- Job: the side of a capo's frame that catches and frees the string bar.
- Datum: the capo's centre plane and the arm's tip.
- Neck side: the inner face stands 25 mm from the centre plane, straight for 31 mm. A felt liner covers the inner face from 6.2 mm back.
- Bar: 1.5 mm thick, inner edge 4.4 mm back when shut. It may arrive 1.8 mm off line.
- Catch on the bar: a ring whose inner face lies 27.8 mm from the centre plane. On it stands a boss 0.65 mm high and 3.6 mm wide, split by the bar, reaching from 1.9 to 3.7 mm back. Its holding face is undercut by 20 degrees; its leading face slopes at 25 degrees.
- Thumb stud: 2 mm rivet tail, 8.4 mm back, flush inside.
- Opposite arm: the same wire and bend; it carries the bar's hinge. Fingers squeeze it against the thumb, so it bends as much as this one. The free yoke is set 0.15 mm wider than the shut bar holds it, so that this arm presses on the ring.
- Housing: zinc, cast round the arm's end from 13.9 mm off centre and 44.8 mm back, leading inward, 14 degrees rearward.
- Loads: 26.5 N on the catch, 100 N when overtightened; freed by a thumb with less than 40 N.
- 20,000 a year, in sweaty hands.

This arm must hold under load yet give way to a thumb, so I let it be the latch's spring: C45 flat wire, 2.8 x 6.35 mm, bent once with a 12 mm inside radius. A squeeze at the stud's height moves each arm's tip about 0.012 mm per newton. The boss's 0.65 mm and the yoke's 0.15 mm preset thus take 0.8 / 0.024 = 33 N to free the catch, which gives 33 x 36.4 / 8.3 = 145 MPa at the housing.

A notch 2 mm long, 5.2 mm wide and 1 mm deep along its slant is milled in the outer face, 2 mm from the tip. Its tooth is undercut by 20 degrees to match the boss, so load pulls the two together. A 25 degree ramp on the tip's outer corner lets the boss ride over.

The fork is slit 1.7 mm wide and 4.9 mm deep, so the bar can go 0.5 mm past its latched place. Its mouth flares by 1.75 mm each side; with the slit's own play that just gathers a bar 1.8 mm off line.

The stud's hole is 2.1 mm, countersunk to 3.2 mm inside, so the rivet lies flat under the felt. A 2.5 mm hole keys the root in the zinc. The arm is plated with nickel and chrome, since bare C45 would rust in sweaty hands.

The model, in CadQuery:

```python
"""Latch arm.

The origin is the middle of the wire at its tip, 26.4 mm from the capo's centre plane; x points toward that plane, y to the rear.
"""

from math import radians, tan
import cadquery as cq

ARM_T, ARM_H, ARM_EDGE = 2.8, 6.35, 0.4
LEG, BEND_R, SWEEP = 31.2, 12, 14
ROOT = 11.8  # straight end, most of it cast into the wing
KEY_D, KEY_AT = 2.5, 3.5  # the zinc runs through this hole
FORK_W = 1.7
FORK_FLARE = 1.75  # each side of the latch fork's mouth: it gathers the bar, which wanders 1.8 aside on its pin
LATCH_FORK = 4.9
TOOTH, HOOK, RAMP, RAMP_DEEP = 2, 20, 25, 0.75
NOTCH_W, NOTCH_L, NOTCH_DEEP, NOTCH_CORNER = 2, 5.2, 1, 0.8  # seat of the ring's boss
ARM_R = BEND_R + ARM_T / 2
STUD_Y = 8.4
RIVET_HOLE = 2.1
RIVET_HEAD = 3.2
TOOTH_EDGE = cq.Location((-ARM_T / 2, TOOTH, 0), (0, 0, 1), -HOOK)  # x runs down the tooth's flank
RAMP_L = RAMP_DEEP / tan(radians(RAMP))


def on_root(along):
    """The place on the arm's root, so far from the end of its bend: x points along the root, y to the rear."""
    bend_centre = cq.Location((ARM_R, LEG, 0), (0, 0, 1), SWEEP)
    return bend_centre * cq.Location((along, ARM_R, 0))


# A bent and forked arm, its tip at the origin
bend_end, root_end = [on_root(along).toTuple()[0][:2] for along in (0, ROOT)]
path = (
    cq.Workplane("XY")
    .lineTo(0, LEG)
    .tangentArcPoint(bend_end, relative=False)
    .lineTo(*root_end)
)
section = cq.Sketch().rect(ARM_T, ARM_H).vertices().fillet(ARM_EDGE)
fork = cq.Workplane("XY").box(2 * ARM_T, 2 * LATCH_FORK, FORK_W)
key = (
    cq.Workplane(cq.Plane(on_root(ROOT - KEY_AT) * cq.Location((0, 0, 0), (1, 0, 0), 90)))
    .circle(KEY_D / 2)
    .extrude(ARM_T, both=True)
)
arm = cq.Workplane("XZ").placeSketch(section).sweep(path).cut(fork).cut(key)

ramp = (
    cq.Workplane("XY")
    .polyline([(-ARM_T / 2, 0), (RAMP_DEEP - ARM_T / 2, 0), (-ARM_T / 2, RAMP_L)])
    .close()
    .extrude(ARM_H, both=True)
)
mouth = cq.Workplane("YZ").polygon(4, FORK_W + 2 * FORK_FLARE).extrude(ARM_T, both=True)
notch = (
    cq.Workplane(cq.Plane(TOOTH_EDGE * cq.Plane.named("YZ").location))
    .center(NOTCH_W / 2, 0)
    .placeSketch(cq.Sketch().rect(NOTCH_W, NOTCH_L).vertices().fillet(NOTCH_CORNER))
    .extrude(NOTCH_DEEP, both=True)
)

result = (
    arm.cut(ramp)
    .cut(mouth)
    .cut(notch)
    .copyWorkplane(cq.Workplane("YZ", origin=(ARM_T / 2, 0, 0)))
    .pushPoints([(STUD_Y, 0)])
    .cskHole(RIVET_HOLE, RIVET_HEAD, 90, depth=ARM_T)
)
```
